On a helicopter's rotor mast, a sleeve rides up and down with the controls and carries two rocking arms. Twenty are needed a year.

Datum: the mast axis, and the plane of the arms' pivots.
- The mast is ground steel, 14.96 mm in diameter. Travel is about 19 mm.
- Two 2.5 mm steel pins, parallel to the mast at y ±11.2, hang from the rotor head. They must turn the sleeve with the rotor at 1,350 rpm and let it slide.
- The arms pivot on the x axis, one on each side. Each uses a shoulder screw with 4 mm of M3 thread, seated on a flat at x ±12.
- Load at each pivot: about 10 N.
- Other moving parts start 21 mm from the axis along y. Height may be 20 mm at most.
- Outdoors, with dust.

A sleeve pushed off-centre can tilt and jam. I make it 16 mm high on a 15 mm bore, with 0.04 mm of clearance, so that it has a little more than one diameter of guidance.

In plan it is an eight-sided block, 24 mm across the pivot flats and 30 mm along the guide pins. Metal stays only where it is used. At the flats there are 4.5 mm between bore and face, enough for the screws' 4 mm of thread. Each guide hole is 2.6 mm, which lets its pin slide, and has about 2.4 mm of wall on both sides.

The profile is the same all the way up, so it is milled from one side and faced to height. The two pivot holes are drilled in line in a jig.

7075-T6 keeps the rotating mass low and holds small threads well. Anodising protects the outside.

CAD program (FreeCAD, mm):

```python
"""Washout slider."""

import FreeCAD as App
import Part
from FreeCAD import Vector

X = Vector(1, 0, 0)
Z = Vector(0, 0, 1)
LEAD_IN = 0.3
MAST_D = 15


def hole(body, start, way, d, depth):
    return body.cut(Part.makeCylinder(d / 2, depth, Vector(*start), way))


def seat(body, start, way, d, depth):
    """A bore with its lead-in."""
    body = hole(body, start, way, d, depth)
    return body.cut(Part.makeCone(d / 2 + LEAD_IN, d / 2, LEAD_IN, Vector(*start), way))


HEAD_HALF = 12
NECK_HALF = 15
GUIDE_PINS = (-11.2, 11.2)


def make_washout_slider():
    points = [(HEAD_HALF, -6), (HEAD_HALF, 6), (4, NECK_HALF), (-4, NECK_HALF), (-HEAD_HALF, 6), (-HEAD_HALF, -6), (-4, -NECK_HALF), (4, -NECK_HALF)]
    outline = Part.makePolygon([Vector(x, y, -8) for x, y in points + points[:1]])
    p = Part.Face(outline).extrude(Z * 16)
    # the upright corner edges are the only ones centred on z = 0
    p = p.makeFillet(3, [e for e in p.Edges if abs(e.CenterOfMass.z) < 0.01])
    p = seat(p, (0, 0, 8), Vector(0, 0, -1), MAST_D, 16)
    p = hole(p, (-HEAD_HALF, 0, 0), X, 3, 2 * HEAD_HALF)
    for y in GUIDE_PINS:
        p = hole(p, (0, y, -8), Z, 2.6, 16)
    return p


result = make_washout_slider()
Part.show(result)
```
